On a razor's blade holder, a locking clip swings on this part at every blade change. Take the outer face of the steel plate as zero.

The clip's ear is 0.4 mm thick, with a 2.15 mm hole, and lies on that face. It must always turn freely, however hard the part is fastened.

The plate is hardened and 1.0 mm thick. It has a 1.5 mm hole with a 90 degree countersink, 2.6 mm wide, on the inner face. A second plate slides across that inner face, so nothing may stand above it. Through a 2.8 mm hole in the second plate a punch can reach the part from inside.

The clip pulls sideways with up to 15 N. Water and soap get in. 50,000 are needed each year.

Fastening must not pinch the ear, so the clamping force goes through a shoulder. It is 2.0 mm in diameter and 0.55 mm high, which leaves the 0.4 mm ear 0.15 mm of play. The head is 3.3 mm across and 0.5 mm thick, and overlaps the ear's hole by almost 0.6 mm all round.

The 1.5 mm shank fills the plate's hole. Its tail is spread into the countersink to 2.4 mm across and ends 0.1 mm below the inner face, so the second plate slides past it. At 15 N the shank sees 15 / 1.77 = 8.5 MPa in shear.

I choose brass, because the tail must flow into the countersink without loading the hardened plate much, and because it doesn't rust. The rivet is cold headed from wire with a straight tail, which is set through the second plate's hole. The head's edge is rounded by 0.2 mm.

CAD program (FreeCAD, mm):

```python
"""Lock rivet. As set; its shoulder stands on z = 0."""

import FreeCAD as App
import Part
from FreeCAD import Vector

PLATE_T = 1
LOCK_T = 0.4
LOCK_HEAD_D = 3.3
LOCK_HEAD_H = 0.5
SHOULDER_D = 2
SHOULDER_H = LOCK_T + 0.15
LOCK_SHANK_D, LOCK_SINK_D, TAIL_SUNK = 1.5, 2.6, 0.1  # the tail is set below the front plate's inner face
HEAD_ROUND = 0.2

head = Part.makeCylinder(LOCK_HEAD_D / 2, LOCK_HEAD_H, Vector(0, 0, SHOULDER_H))
top_edge = max(head.Edges, key=lambda e: e.CenterOfMass.z)
head = head.makeFillet(HEAD_ROUND, [top_edge])

shoulder = Part.makeCylinder(SHOULDER_D / 2, SHOULDER_H)

tail_end = Vector(0, 0, TAIL_SUNK - PLATE_T)
shank = Part.makeCylinder(LOCK_SHANK_D / 2, PLATE_T - TAIL_SUNK, tail_end)

tail_r = LOCK_SINK_D / 2 - TAIL_SUNK
tail = Part.makeCone(tail_r, LOCK_SHANK_D / 2, tail_r - LOCK_SHANK_D / 2, tail_end)

result = head.fuse(shoulder).fuse(shank).fuse(tail).removeSplitter()
Part.show(result)
```
